- Carries the upper run of a robot's rubber track between sprocket and idler.
- Datum: the track's centre plane, outward positive. The belt is 140 mm wide, and its inner face passes 38 mm above the roller's axle.
- The belt has two rows of guide lugs, 12 to 22 mm either side of centre and 14 mm high.
- Two 6204 bearings (20 x 47 x 14) on a fixed axle, from −58 to −44 mm and from 60 to 74 mm. A 104 mm spacer holds their inner rings apart.
- Load: up to 1,450 N when driving astern at peak pull.
- Turns at about 220 rpm in wet grit, and warms to 70 °C near a fire.
- 240 a year.

The lugs shape this roller. Two rims, 76 mm across, carry the belt on both sides of a 52 mm groove. The groove leaves the lugs 4 mm at each side and 2 mm under their tips. Its floor is 44 mm across, over a 38 mm bore, so 3 mm of wall remains.

It is turned from 6061 bar and hard anodised, since grit grinds between belt and rim. The bearing seats are masked and stay bare: a coat 0.05 mm thick would narrow them by 0.05 mm. At this diameter there is little to gain from lightening pockets.

Aluminium grows away from the steel bearings as it warms: 11 × 10⁻⁶ × 47 × 50 = 0.026 mm from 20 to 70 °C. The seats are therefore 0.028 mm under size. That holds a full-size ring to 70 °C, but a bearing may be 0.011 mm small. Its 0.017 mm of grip is gone at 53 °C, so both bearings go in with retaining compound.

Each bearing lies 3 mm inside the roller's end, where the rim shields it. The shoulders behind them are 103.8 mm apart against the 104 mm spacer. That traps the roller between its bearings with 0.2 mm of float and no circlips.

CAD program (CadQuery, mm):

```python
"""Top roller. z runs outward from its inner end, which lies at -61 mm from the track's centre plane."""

import cadquery as cq

TRACK_Y = 304
ROLLER_R = 38
WHEEL_Y = 243
OUTER_W = 138
WAIST_W = 52
WHEEL_BEARING, BEARING_SUNK, WHEEL_FLOAT, WHEEL_GRIP = (20, 47, 14), 3, 0.2, 0.028  # 6204; its aluminium seat grips a full-size ring to 70 C and the smallest to 53 C, and retaining compound holds it beyond
WHEEL_BORE = 38
WAIST_R = 22

WAIST = (TRACK_Y - WHEEL_Y - WAIST_W / 2, TRACK_Y - WHEEL_Y + WAIST_W / 2)

r = ROLLER_R
wide = OUTER_W

seat, deep, bore, (a, b) = (WHEEL_BEARING[1] - WHEEL_GRIP) / 2, BEARING_SUNK + WHEEL_BEARING[2], WHEEL_BORE / 2, WAIST

# The half section, as (radius, z)
section = [
    (seat, 1), (seat + 1, 0),
    (r - 2, 0), (r, 2),
    (r, a), (WAIST_R, a), (WAIST_R, b), (r, b),
    (r, wide - 2), (r - 2, wide),
    (seat + 1, wide), (seat, wide - 1),
    (seat, wide - deep - WHEEL_FLOAT), (bore, wide - deep - WHEEL_FLOAT),
    (bore, deep), (seat, deep),
]

body = cq.Workplane("XZ").polyline(section).close().revolve(360, (0, 0, 0), (0, 1, 0))

result = body
```
